Design the edging for the left side of a packing table, whose raw MDF edge is 996 mm long and 30 mm high; strips on the two end faces will cover its ends. A hand valve is screwed against it by two 3.5 mm screws that continue into the board, 21.6 and 40.4 mm from the edge's middle toward the far end and 11 mm under the table's face. At 250 mm from the middle, on the same side, a 54 mm wide steel pusher runs out over the edge and comes back at 300 mm/s; it may then hang up to 3 mm under the table's face, and its lower edge has a 3 mm bevel at 45°. Sixty a year, used indoors.

A returning pusher must not catch on the edge, so the top of this edging is a ramp. Across the 2 mm thickness it falls 1.5 mm outward, about 37°, and works with the pusher's own bevel to lift it back on to the table.

ABS strip suits this: it glues to the board, covers the raw MDF and can be bought or planed with a bevelled edge. The ramp is needed only where the pusher crosses, but running it along the whole strip avoids a local cut.

The strip is 30 mm high and cut to 996 mm, so the end strips close over it. Two 4 mm holes pass the valve's 3.5 mm screws freely. The screws then clamp valve and edging to the board instead of threading into thin plastic.

The part in FreeCAD (millimetres):

```python
"""Left band."""

import FreeCAD as App
import Part
from FreeCAD import Vector

TABLE_D = 1000
TABLE_Z = 750
BAND_T = 2
BAND_H = 30
BAND_RAMP = 1.5  # the side bands' top edge falls outward by this, and lifts a returning pusher on to the top
BOARD_D = TABLE_D - 2 * BAND_T
BAND_HOLE = 4
FAR = dict(hand=-1, valve_y=31)
VALVE_Z = TABLE_Z - 1.5
VALVE_SCREWS, VALVE_SCREW_Z = (-9.4, 9.4), -9.5


def band_holes(s):
    """Along the side band and up from its middle: where the hand valve's screws pass."""
    return [(s["valve_y"] + y, VALVE_Z + VALVE_SCREW_Z - TABLE_Z + BAND_H / 2) for y in VALVE_SCREWS]


def band_section(hand):
    """Across and up. A side band's top edge is a ramp that falls away from the board; an end band, of no hand, is square."""
    y, z = BAND_T / 2, BAND_H / 2
    return [(-y, -z), (y, -z), (y, z - BAND_RAMP * (hand < 0)), (-y, z - BAND_RAMP * (hand > 0))]


length = BOARD_D
hand = FAR["hand"]
holes = band_holes(FAR)

points = [Vector(-length / 2, y, z) for y, z in band_section(hand)]
band = Part.Face(Part.makePolygon(points + points[:1])).extrude(Vector(length, 0, 0))
for x, z in holes:
    band = band.cut(Part.makeCylinder(BAND_HOLE / 2, 2 * BAND_T, Vector(x, -BAND_T, z), Vector(0, 1, 0)))

result = band
Part.show(result)
```
